Cables for a robot's wrist run through a hollow reducer shaft that spins at up to 2,670 rpm, and they must never touch it. Measured from the reducer's output face, the shaft's 19 mm bore runs 52 mm back; in front, the forearm has a 40.4 mm recess 3.1 mm deep and behind it a 28 mm bore that ends 12 mm from the face, and a 1 mm shim ring, 28 × 40 mm, lies on the face inside the recess. The harness is 7.5 mm thick, twists up to 160° each way, and its plugs, 10.2 × 7.2 mm, are threaded through one at a time; 300 a year.

The sleeve belongs to the forearm, so that it turns with the cables and not with the fast shaft. A 28.09 mm collar presses into the 28 mm bore. A 34 mm flange, 2 mm thick, is shut in behind the shim ring, so the sleeve cannot creep out even if the press fit relaxes.

The plug's diagonal is 12.5 mm, which sets the 15 mm bore. The tube is 17.5 mm outside. That leaves a 1.25 mm wall and 0.75 mm all round to the spinning shaft. It ends 2 mm beyond the shaft, so the cables leave it clear of the rotating edge, and both ends of the bore are chamfered.

Acetal slides well against cable braid and would do little harm if it brushed the shaft. It is drilled through and turned from bar, with the thin tube supported by the tailstock.

The model, in CadQuery:

```python
"""Cable sleeve."""

import cadquery as cq

LEAD = 0.5
TIGHT = 0.09

HOLLOW17 = dict(tail=52)
ROLL_FACE = 106
TUBE_ROOM = [(118, 43, 37, 2), (145, 42.5, 37, 2.2), (170, 40, 36, 2.5), (205, 36, 34, 3.2)]
SHIM = 28, 40, 1  # shuts the sleeve's flange in behind the roll reducer
SLEEVE = dict(collar=28, flange=(34, 3), d=17.5, bore=15, seat=TUBE_ROOM[0][0] - ROLL_FACE)  # keeps the harness off the roll reducer's running shaft

bottom = -HOLLOW17["tail"] - 2
flange_d, flange_top = SLEEVE["flange"]

result = (
    cq.Workplane("XY", origin=(0, 0, bottom))
    .circle(SLEEVE["d"] / 2)
    .extrude(SHIM[2] - bottom)
    .faces(">Z").workplane()
    .circle(flange_d / 2)
    .extrude(flange_top - SHIM[2])
    .faces(">Z").workplane()
    .circle((SLEEVE["collar"] + TIGHT) / 2)
    .extrude(SLEEVE["seat"] - flange_top)
    .faces(">Z").workplane()
    .hole(SLEEVE["bore"])
    .faces(">Z").edges().chamfer(LEAD)
    .faces("<Z").edges(cq.selectors.RadiusNthSelector(0)).chamfer(LEAD)
    .faces("<Z").edges(cq.selectors.RadiusNthSelector(-1)).chamfer(0.3)
)
```
